A petrol generator on rubber dampers shakes its three electrical leads. This part steadies them on a fixed tube before they reach their plugs, so that the shaking ends here.

Datum: the tube's axis along x, with x = 0 on the aircraft's centreline, y rearward and z up.
- Tube: 25 mm outside, anodised aluminium; it must not be drilled.
- Leads run vertically at y = −19: two of 5.3 mm at x = 14.5 and 25.5, and one of 2.4 mm at x = 34.
- The leads must go in and out from the front without being unplugged.
- A clamp on the same tube begins at x = 60.
- Petrol vapour, vibration, outdoor air.
- 40 a year.

As the tube may not be drilled, the grip is bonded to it. Its back is a saddle of 25.2 mm diameter, 30 mm long and 18 mm high, which gives about 600 mm² of glued area.

Each lead lies in a round channel of its own diameter. The channel opens forward through a slot of 0.7 times that diameter, so the lead's soft sheath squeezes through and then stays. The channels run the full 18 mm height, which holds a lead over a length rather than at an edge. At least 3.7 mm of material remains between the leads and the tube.

PA12 withstands petrol and is gentler on the sheaths than metal. But the shaking leads flex at the channels' upper and lower ends, where square edges could chafe through their soft sheaths. These edges are therefore rounded by 1 mm, along the slots too, which leaves 16 mm of each channel straight to hold its lead. With 40 a year and channels at right angles to the saddle, printing from powder makes the shape in one step and needs no tool.

The model, in CadQuery:

```python
"""Lead grip. Bonded on the rear cross tube, it takes the shaking off the generator's leads, which snap into it"""

import math
import cadquery as cq

BOND = 0.2  # play of a glued seat
TUBE_D = 25
RAIL_X = 70
LEAD_D = 5.3
CONTROL_D = 2.4
LEAD_Y = 19
INLET_X = 20
INLET_PITCH = 11
LEAD_ROUND = 1  # of the edges over which the leads flex

GENERATOR_LEADS = [(INLET_X - INLET_PITCH / 2, LEAD_D), (INLET_X + INLET_PITCH / 2, LEAD_D), (INLET_X + 14, CONTROL_D)]

grip = (
    cq.Workplane("XY")
    .moveTo(INLET_X - 11, -LEAD_Y - 4)
    .rect(30, LEAD_Y - 1, centered=False)
    .extrude(9, both=True)
    .edges("|Z")
    .fillet(1)
)
for x, d in GENERATOR_LEADS:
    half = 0.7 * d / 2
    neck = -LEAD_Y - math.sqrt((d / 2) ** 2 - half**2)
    channel = (
        cq.Workplane("XY")
        .moveTo(x - half, -LEAD_Y - 5)
        .lineTo(x - half, neck)
        .threePointArc((x, -LEAD_Y + d / 2), (x + half, neck))
        .lineTo(x + half, -LEAD_Y - 5)
        .close()
        .extrude(10, both=True)
    )
    grip = grip.cut(channel)
grip = grip.cut(cq.Workplane("YZ").circle((TUBE_D + BOND) / 2).extrude(RAIL_X))

# The channels' upper and lower edges, along the slots too; the block's own outline stays square
grip = (
    grip.faces("|Z")
    .edges()
    .filter(lambda e: INLET_X - 10 < e.Center().x < INLET_X + 18 and e.BoundingBox().ylen > 0.5)
    .fillet(LEAD_ROUND)
)

result = grip
```
